Two knobs hang on one axis below a microscope's stage. This part joins the upper knob to the pinion that drives the stage fore and aft. Distances count downward from the stage plate's underside.

- It turns on a fixed post, 7.94 mm across.
- Upper end: a fixed flange, 16 mm across, with its face at 1.5 mm.
- Lower end: a wave washer for an 8 mm shaft, 14 mm outside, starts at 101 mm and pushes up with 25 N. Its friction holds the stage where it is left.
- Pinion: 28 teeth, module 0.5, 10 mm bore, 4.2 mm long, lower face at 6 mm. It must not slip or creep down.
- Knob: its hub grips from 75.4 to 86.4 mm and is reamed to suit, up to 12 mm.
- Torque: about 30 N mm, for 1.1 turns over the 50 mm travel.
- Ethanol and oil run down it.
- 3,000 a year.

The job is a long sleeve, so it starts as brass tube, 11 mm outside, and the outside needs no turning. Turning then adds the bore, the ends, one seat and a knurl for the knob.

The bore is 8 mm, 0.06 mm over the post. It runs the full 99.5 mm between flange and washer, so the knob can't rock the pinion out of mesh.

The top 4.5 mm is turned down to 10.03 mm, a press fit in the pinion's 10 mm bore. The step left at 6 mm is 0.5 mm high and stops the pinion at its height.

The 1.5 mm wall also makes the lower end a friction face, from 4 to 5.5 mm radius. With greased friction taken as 0.15, the washer drags there with 25 x 0.15 x 4.75 = 18 N mm. The same thrust at the upper flange gives about 17 more. Together that is close to the 30 N mm wanted, so no separate brake is needed.

The part in OpenSCAD (millimetres):

```openscad
// Y barrel.

$fn = 96;

PRESS = 0.03;  // metal in metal
BARREL_END = -101;
BARREL_TOP = -1.5;
SHOULDER = -6;
eps = 0.01;

module barrel() {
    difference() {
        union() {
            translate([0, 0, BARREL_END])
                cylinder(d = 11, h = SHOULDER - BARREL_END);
            translate([0, 0, SHOULDER - 1])
                cylinder(d = 10 + PRESS, h = BARREL_TOP - SHOULDER + 1);
        }
        translate([0, 0, BARREL_END - eps])
            cylinder(d = 8, h = BARREL_TOP - BARREL_END + 2 * eps);
    }
}

barrel();
```
